120 bearings a year are needed for the hinge of a hand-steered handle, which swings through 60 degrees a few times a day. The bearing is pressed into a reamed 16 mm hole that runs through a 40 mm square tube and a 6 mm plate welded to it, 46 mm in all. It turns on a fixed M10 bolt. Friction washers press on the two outer faces of tube and plate with 1.1 kN, and that pressure must not go through the bearing. The worst load across the bolt is 4.5 kN. Nobody will grease it regularly.

The movement is slow and rare and the grease uncertain, which suits plain phosphor bronze. The bearing pressure is low: 4.5 kN over 10 x 45 mm makes 10 MPa on average.

The length is 45 mm, 1 mm less than the hole. Set in the middle, it ends 0.5 mm below each face, so the washers clamp tube and plate and never touch it. One piece through both walls also keeps the two bores in line across the hollow of the tube.

The outside is 16.06 mm for a press fit, with a slim lead of 0.3 mm over the last 0.8 mm to start it straight. The bore is 10.2 mm, for easy running on the bolt. It is turned and reamed in one chucking, so bore and seat are concentric, and then parted off.

The model, in build123d:

```python
"""Pivot bush."""

from math import radians, sin, tan
from build123d import *

PRESS = 0.06  # interference of the bronze bushes
PIVOT_BUSH_D = 16
HANDLE = 40
INDEX_T = 6


def rounded_corner(before, corner, after, radius):
    """Start, middle and end of the arc that rounds a corner."""
    a, b = (before - corner).normalized(), (after - corner).normalized()
    half = radians(a.get_angle(b)) / 2
    reach = radius / tan(half)
    return corner + a * reach, corner + (a + b).normalized() * (radius / sin(half) - radius), corner + b * reach


def outline(corners, plane=Plane.XY):
    """A sketch through corners (x, y) or (x, y, radius)."""
    points = [Vector(*c[:2]) for c in corners]
    turns = [rounded_corner(points[k - 1], p, points[(k + 1) % len(points)], c[2]) if len(c) > 2 and c[2] else (p, p, p)
             for k, (p, c) in enumerate(zip(points, corners))]
    with BuildSketch(plane) as sketch:
        with BuildLine():
            for k, (start, middle, end) in enumerate(turns):
                if (start - turns[k - 1][2]).length > 1e-6:
                    Line(turns[k - 1][2], start)
                if (end - start).length > 1e-6:
                    ThreePointArc(start, middle, end)
        make_face()
    return sketch.sketch


PIVOT_BUSH_L = HANDLE + INDEX_T - 1

bore, seat = 5.1, (PIVOT_BUSH_D + PRESS) / 2
with BuildPart() as bush:
    revolve(outline([(bore, 0), (seat, 0), (seat, PIVOT_BUSH_L - 0.8), (seat - 0.3, PIVOT_BUSH_L), (bore, PIVOT_BUSH_L)], Plane.XZ), Axis.Z)

result = bush.part
```
